A sprung stainless rod lets a magnet head move up 20 mm when it touches a stack of sheets, and this piece guides it. Take the plane where the spring's upper end seats as datum. A 5 mm frame plate with a 22.5 mm hole has its underside 21.5 mm above it. Two M22 x 1.5 nuts, 6 mm high, with 1 mm washers clamp the piece there and set its height. The rod is 14.95 mm in diameter up to a shoulder, which stands at 15.5 mm when the head hangs, and 11.95 mm above that. A 20 mm stop head on the rod then rests at 42 mm with up to 530 N. The shoulder must end the stroke. The spring's inside diameter is 18.6 mm. There is oil mist and dust, and 400 are needed a year.

Brass slides well on stainless steel without a separate liner, and it turns quickly. Both bores and the outside thread are cut in one chucking, so the rod runs true to the thread.

The 15 mm bore ends in a step at 35.5 mm. That is 20 mm above the hanging shoulder, so the step stops the rod at full stroke. Above it, a 12 mm bore guides the thin part of the rod over 6.5 mm. Together the two bores hold the rod at points up to 43 mm apart.

The M22 x 1.5 thread runs the full 42 mm, which leaves length on both sides of the nuts for levelling. About 2.6 mm of wall remains under the thread. The flat top carries the stop head at about 3 MPa (530 N on 171 mm²). Below the datum, an 18 mm boss 1.5 mm high centres the spring.

The part in CadQuery (millimetres):

```python
"""Guide bush."""

import cadquery as cq

BREAK = 0.3
SPRING_BOSS_D, SPRING_BOSS_H = 18, 1.5  # it centres the spring's upper end
ROD_D = 15
STEM_D = 12
BUSH_D = 22
BUSH_L = 42
BUSH_BORE_L = 35.5  # its step stops the rod's shoulder

bush = (
    cq.Workplane("XY")
    .circle(BUSH_D / 2)
    .extrude(BUSH_L)
    .faces("<Z").edges().chamfer(BREAK)
    .faces(">Z").edges().chamfer(1)
    .faces("<Z").workplane()
    .circle(SPRING_BOSS_D / 2)
    .extrude(SPRING_BOSS_H)
    .faces("<Z").workplane()
    .cboreHole(STEM_D, ROD_D, BUSH_BORE_L + SPRING_BOSS_H)
    .faces("<Z").edges(cq.selectors.RadiusNthSelector(0)).chamfer(BREAK)
)

result = bush
```
